- Encloses the electronics in a hospital robot's base; wiped daily. 15 a year, with no money for moulds.
- Datum: floor under the tower's axis, nose toward -y.
- Foot: just above a ledge at z 266, 558 wide, from y -360 to 331.
- Top: lies on a deck plate at z 518, up to 352 wide, clamped by what stands on it. M6 screws at (±86, -66), (±36, 10), (±137.5, 83) and (±137.5, 135); M5 at (±60, -108); cable way 96 x 44 at (0, -58).
- Distance sensors look out at z 333 through 60 mm squares: three on each flank, at y -213, -50 and 113, and one at each rear corner. Those on the flanks need an upright wall. Inside each flank, a circuit board for the sensors on two M3 standoffs, 74 apart, at z 358.
- Nose: a removable panel, 102 x 288.
- Rear: a removable hatch over a 300 x 178 opening at z 370; mains inlet, 27.5 x 32, at x -82, z 488; beside it, at x -32, an M4 screw that earths the hood.
- Right rear corner: 22 mm stop button at z 486, and a toggle switch with an M6 bush at z 440.

Without a mould, a closed shell has to come from flat sheet. One laser-cut blank of 1.9 mm 5052 makes the top and six facets, which are folded down from it round 2 mm bends. This alloy takes such bends without cracking. The six corner seams are welded and ground, and powder coat gives a surface that wipes clean. The coat insulates, so the earth screw's spot on the inner face is masked and stays bare.

The two flanks stand upright, at 20.5 degrees to the centre line, as their sensors ask. Nose, rear and rear corners slope inward to the smaller top.

The foot ends about 1 mm above the ledge, so the top settles on the deck and the walls carry none of the tower's weight. The deck's screws pass through 7 mm holes and clamp the sheet.

At 1.9 mm the sheet is too thin for good M4 threads. Nose panel and hatch therefore get 5.4 mm holes for clinch nuts, four and six.

CAD program (CadQuery, mm):

```python
"""Hood."""

import math
import cadquery as cq


def sin(degrees):
    return math.sin(math.radians(degrees))


def cos(degrees):
    return math.cos(math.radians(degrees))


def tan(degrees):
    return math.tan(math.radians(degrees))


UP = (0, 0, 1)
SIDES = (1, -1)
CLEAR = {2.5: 2.9, 3: 3.4, 4: 4.5, 5: 5.5, 6: 6.6, 8: 9}
CLINCH_D = 5.4
LEDGE_TOP = 266
HOOD_T = 1.9
HOOD_BEND = 2
HOOD_GAP = 0.8
DECK_TOP = 520
DECK_Z = DECK_TOP - HOOD_T
HOOD_NOSE_X, HOOD_NOSE_Y, HOOD_FLARE, HOOD_CORNER = 62, -336, 20.5, 32
DECK_YS, FOOT_YS = (-177, 109, 198), (HOOD_NOSE_Y, 233, 312)  # front edge, widest corner, rear edge
WINDOW, WINDOW_Z, WINDOW_YS, WINDOW_SCREWS = 60, 333, (-213, -50, 113), (50, 80)
PANEL_SCREWS = (66, 260)
PANEL_RANGER = -116
PANEL_WAY = (80, 204)
PANEL_WAY_Y = -4
PANEL_NOTCH = (50, 22)
JUNCTION_SCREWS = [(s * 37, 0) for s in SIDES]
JUNCTION_Z = 358
HATCH = (340, 214)
HATCH_WAY = (300, 178)
HATCH_Z = 370
HATCH_SCREWS = [(x, s * (HATCH[1] + HATCH_WAY[1]) / 4) for x in (-160, 0, 160) for s in SIDES]
STOP_Z = 486
SWITCH_Z = 440
INLET_Z = 488
INLET_SCREWS = 40
INLET_CUT = (27.5, 32)
DECK_WAY = (0, -58, 96, 44)  # x, y, width, depth of the cable way into the tower
CHARGER_AT = (-82, 74, 90)
TOWER_SCREWS = [(s * x, y) for s in SIDES for x, y in ((86, -66), (36, 10))]
CAGE_SCREWS = [(s * 60, -108) for s in SIDES]
STANDOFF_D = 5.4
PIVOT_Y = 109
BLOCK_X = 137.5
BLOCK_SCREW = 26


def corners(width, height, x=0, y=0):
    return [(x + a * width / 2, y + b * height / 2) for a in SIDES for b in SIDES]


def pair(width, x=0, y=0):
    return [(x + a * width / 2, y) for a in SIDES]


def rounded(width, height, radius, x=0, y=0):
    """A sketch of a rectangle with rounded corners."""
    return cq.Sketch().push([(x, y)]).rect(width, height).reset().vertices().fillet(radius).reset()


def pierce(body, at, sketch):
    """Cut the sketch through the sheet at a workplane on its inner face."""
    return body.cut(at.placeSketch(sketch).extrude(HOOD_T + 1, both=True))


def clipped(polygon, origin, inward, distance):
    heights, out = [(p - origin).dot(inward) - distance for p in polygon], []
    for p, q, a, b in zip(polygon, polygon[1:] + polygon[:1], heights, heights[1:] + heights[:1]):
        out += [p] * (a >= 0) + ([p + (q - p) * (a / (a - b))] if a * b < 0 else [])
    return out


def middle(polygon):
    return sum(polygon, cq.Vector()) * (1 / len(polygon))


def inward(centre, a, b):
    """The direction from the edge ab towards the centre, square to the edge."""
    edge, to_middle = (b - a).normalized(), centre - a
    return (to_middle - edge * to_middle.dot(edge)).normalized()


def fold(base, flanges, thickness, radius, gap, relief):
    """Sheet metal: a base panel and its flanges, joined by bends. The metal lies on the side from which the base's corners run anticlockwise.
    The first two corners of a flange lie on the fold. gap opens the seams, relief shortens the bends."""
    base = [cq.Vector(p) for p in base]
    base_middle = middle(base)
    normal = (base[1] - base[0]).cross(base[2] - base[1]).normalized()
    solids, bends = [], []
    for flange in flanges:
        rim = [cq.Vector(p) for p in flange]
        a, b = rim[:2]
        back, out = inward(base_middle, a, b), inward(middle(rim), a, b)
        angle, hinge = math.degrees((-back).getAngle(out)), (-back).cross(out).normalized()
        setback = radius * tan(angle / 2)
        base, panel = clipped(base, a, back, setback), clipped(rim, a, out, setback)
        for p, q in zip(rim[1:], rim[2:] + rim[:1]):
            panel = clipped(panel, p, inward(middle(rim), p, q), gap)
        outward = normal * cos(angle) + hinge.cross(normal) * sin(angle)
        solids.append(cq.Solid.extrudeLinear(cq.Wire.makePolygon(panel, close=True), [], outward * thickness))
        bends.append((panel, a, back, out, setback, hinge, angle))
    solids.append(cq.Solid.extrudeLinear(cq.Wire.makePolygon(base, close=True), [], normal * thickness))
    for panel, a, back, out, setback, hinge, angle in bends:
        spans = [
            sorted((p - a).dot(hinge) for p in polygon if abs((p - a).dot(side) - setback) < 1e-6)
            for polygon, side in ((base, back), (panel, out))
        ]
        start = a + back * setback
        p = start + hinge * (max(s[0] for s in spans) + relief)
        q = start + hinge * (min(s[-1] for s in spans) - relief)
        profile = cq.Wire.makePolygon([p, q, q + normal * thickness, p + normal * thickness], close=True)
        axis = start - normal * radius
        solids.append(cq.Solid.revolve(profile, [], angle, axis, axis + hinge))
    return cq.Workplane(obj=solids[0].fuse(*solids[1:]).clean())


def facet(polygon, z, y=None):
    """A workplane on a sloping facet at height z, in its middle or at y: x level, y up the slope, z outward."""
    a, b, c, d = map(cq.Vector, polygon)
    cuts = [p + (q - p) * ((z - p.z) / (q.z - p.z)) for p, q in ((a, b), (b, c), (c, d), (d, a)) if (p.z - z) * (q.z - z) < 0]
    origin = cuts[0] + (cuts[1] - cuts[0]) * (0.5 if y is None else (y - cuts[0].y) / (cuts[1].y - cuts[0].y))
    normal = (b - a).cross(c - b).normalized()
    normal = normal * math.copysign(1, normal.dot(cq.Vector(origin.x, origin.y, 0)))
    return cq.Workplane(cq.Plane(origin, cq.Vector(UP).cross(normal), normal))


def hood_ring(ys, z):
    """The hood's six corners at one height, anticlockwise from the front right."""
    front, widest = (HOOD_NOSE_X + (y - HOOD_NOSE_Y) * tan(HOOD_FLARE) for y in ys[:2])
    right = [(front, ys[0], z), (widest, ys[1], z), (widest - (ys[2] - ys[1]) * tan(HOOD_CORNER), ys[2], z)]
    return right + [(-x, y, z) for x, y, z in right[::-1]]


DECK_RING, FOOT_RING = hood_ring(DECK_YS, DECK_Z), hood_ring(FOOT_YS, LEDGE_TOP + HOOD_GAP)
HOOD_FACETS = [[DECK_RING[k], DECK_RING[(k + 1) % 6], FOOT_RING[(k + 1) % 6], FOOT_RING[k]] for k in range(6)]
RIGHT_SIDE, RIGHT_CORNER, REAR_FACET, LEFT_CORNER, LEFT_SIDE, NOSE_FACET = HOOD_FACETS
SIDE_WINDOWS = [facet(side, WINDOW_Z, y) for side in (RIGHT_SIDE, LEFT_SIDE) for y in WINDOW_YS]
CORNER_WINDOWS = [facet(corner, WINDOW_Z) for corner in (RIGHT_CORNER, LEFT_CORNER)]
PANEL_PLACE, HATCH_PLACE = facet(NOSE_FACET, (DECK_Z + LEDGE_TOP) / 2), facet(REAR_FACET, HATCH_Z)
PANEL_NUTS = corners(*PANEL_SCREWS)
JUNCTIONS = [facet(side, JUNCTION_Z, sum(WINDOW_YS[1:]) / 2) for side in (RIGHT_SIDE, LEFT_SIDE)]
STOP_PLACE = facet(RIGHT_CORNER, STOP_Z)
SWITCH_PLACE = facet(RIGHT_CORNER, SWITCH_Z).center(-22, 0)
INLET_PLACE = facet(REAR_FACET, INLET_Z).center(-CHARGER_AT[0], 0)
HOOD_EARTH = (-50, 0)  # beside the inlet
BLOCK_SCREWS = corners(2 * BLOCK_X, 2 * BLOCK_SCREW, 0, PIVOT_Y)

# The six corner seams are welded and ground; they are drawn as the open gaps before welding
hood = fold(DECK_RING, HOOD_FACETS, HOOD_T, HOOD_BEND, gap=0.2, relief=1)

window = rounded(WINDOW, WINDOW, 3).push(corners(*WINDOW_SCREWS)).circle((CLEAR[2.5] + 0.3) / 2)
for at in SIDE_WINDOWS + CORNER_WINDOWS:
    hood = pierce(hood, at, window)

panel_way = rounded(*PANEL_WAY, 3, y=PANEL_WAY_Y).push(PANEL_NUTS).circle(CLINCH_D / 2)  # M4 clinch nuts
hood = pierce(hood, PANEL_PLACE, panel_way)
hood = pierce(hood, PANEL_PLACE, rounded(*PANEL_NOTCH, 1, y=PANEL_RANGER + 1))

hood = pierce(hood, HATCH_PLACE, rounded(*HATCH_WAY, 12).push(HATCH_SCREWS).circle(CLINCH_D / 2))

# M3 clinch standoffs for the sensors' circuit boards
for at in JUNCTIONS:
    hood = pierce(hood, at, cq.Sketch().push(JUNCTION_SCREWS).circle(STANDOFF_D / 2))

hood = pierce(hood, STOP_PLACE, cq.Sketch().circle(22.3 / 2))  # IEC 60947-5-1 panel hole
hood = pierce(hood, SWITCH_PLACE, cq.Sketch().circle(6.5 / 2))

# IEC 60320 C14 with fuse drawer
inlet = rounded(*INLET_CUT, 2).push(pair(INLET_SCREWS)).circle(CLEAR[3] / 2)
hood = pierce(hood, INLET_PLACE, inlet)
hood = pierce(hood, INLET_PLACE, cq.Sketch().push([HOOD_EARTH]).circle(CLEAR[4] / 2))

deck_way = rounded(DECK_WAY[2] + 8, DECK_WAY[3] + 8, 16, *DECK_WAY[:2])
deck_way = deck_way.push(TOWER_SCREWS + BLOCK_SCREWS + CAGE_SCREWS).circle(3.5)
hood = pierce(hood, cq.Workplane("XY", origin=(0, 0, DECK_Z)), deck_way)

result = hood
```
